A slide switch sits on a circuit board behind the back wall of a small household robot. Its lever is too short and too thin for an old person's finger. Design the piece that a finger moves from outside.

Distances are from the switch's front face, outward.

- Lever: 2 mm along the travel, 1.5 mm across, 4 mm long. It travels 2 mm between its two positions.
- Circuit board: level with the travel, its top 2.2 mm below the lever's middle. Its edge is at 0.35 mm.
- Wall: inner face at 1.9 mm, outer face at 4.3 mm. Its window is 8 mm along the travel and 4 mm across, with 1 mm corners, centred on the middle of the travel.
- The piece must stay on when the wall is taken off, must not fall out through the window, and should leave no gap at the window's ends in either position.
- 20,000 a year.

The piece is a nose on a flange, moulded in acetal, which slides past the wall without grease and yields slightly when pressed on.

The nose is 5 x 3.2 mm. With 2 mm of travel it needs just over 7 of the window's 8 mm. It ends about 1.5 mm outside the wall, enough for a fingertip, and its edges are rounded by 0.5 mm.

The flange lies behind the wall and is 11 mm long. At either end of the travel it still reaches 0.5 mm past the window, so it covers the opening's ends and can't come out. At 1.1 mm thick it keeps about 0.5 mm clear of the wall. It is only 4 mm across, so that it passes 0.2 mm above the board's edge.

A socket 3.75 mm deep takes the lever. It is 0.06 mm smaller than the lever both ways, which holds by friction, and a 0.3 mm chamfer starts it.

The part in CadQuery (millimetres):

```python
"""Power slider. Pressed on the switch's lever, along z; its flange lies behind the back wall.

z points outward from the flange's inner face, which is 0.25 mm outside the switch's front face; SLIDER_FOOT counts from the middle of the switch's body.
"""

import math
import cadquery as cq

DRAFT = 0.6
SLIDE_SWITCH_H = 4.5  # body height, along the lever
SLIDE_SWITCH_LEVER = 4  # how far the lever stands out
SLIDE_SWITCH_LEVER_X = 2  # lever size along the travel
SLIDE_SWITCH_LEVER_Y = 1.5  # lever size across
SLIDER, SLIDER_FLANGE, SLIDER_FOOT, SLIDER_L, SLIDER_PRESS = (5, 3.2), (11, 4, 1.1), 2.5, 5.6, 0.06  # knob on the switch's lever


def tan(degrees):
    return math.tan(math.radians(degrees))


def block(w, h, root, tip, r):
    """A drafted block with rounded corners; w, h and r are its sizes at the tip."""
    grown = (tip - root) * tan(DRAFT)
    outline = cq.Sketch().rect(w + 2 * grown, h + 2 * grown).vertices().fillet(r + grown)
    return cq.Workplane("XY", origin=(0, 0, root)).placeSketch(outline).extrude(tip - root, taper=DRAFT)


long, wide, thick = SLIDER_FLANGE
knob = block(*SLIDER, thick, SLIDER_L, r=0.8).faces(">Z").edges().fillet(0.5)
lever = cq.Workplane("XY").box(
    SLIDE_SWITCH_LEVER_X - SLIDER_PRESS,
    SLIDE_SWITCH_LEVER_Y - SLIDER_PRESS,
    SLIDE_SWITCH_H / 2 + SLIDE_SWITCH_LEVER - SLIDER_FOOT,
    centered=(True, True, False),
)
slider = (
    block(long, wide, 0, thick, r=0.8)
    .union(knob)
    .cut(lever)
    .faces("<Z")
    .edges(cq.selectors.BoxSelector((-1, -1, -0.1), (1, 1, 0.1)))
    .chamfer(0.3)
)

result = slider
```
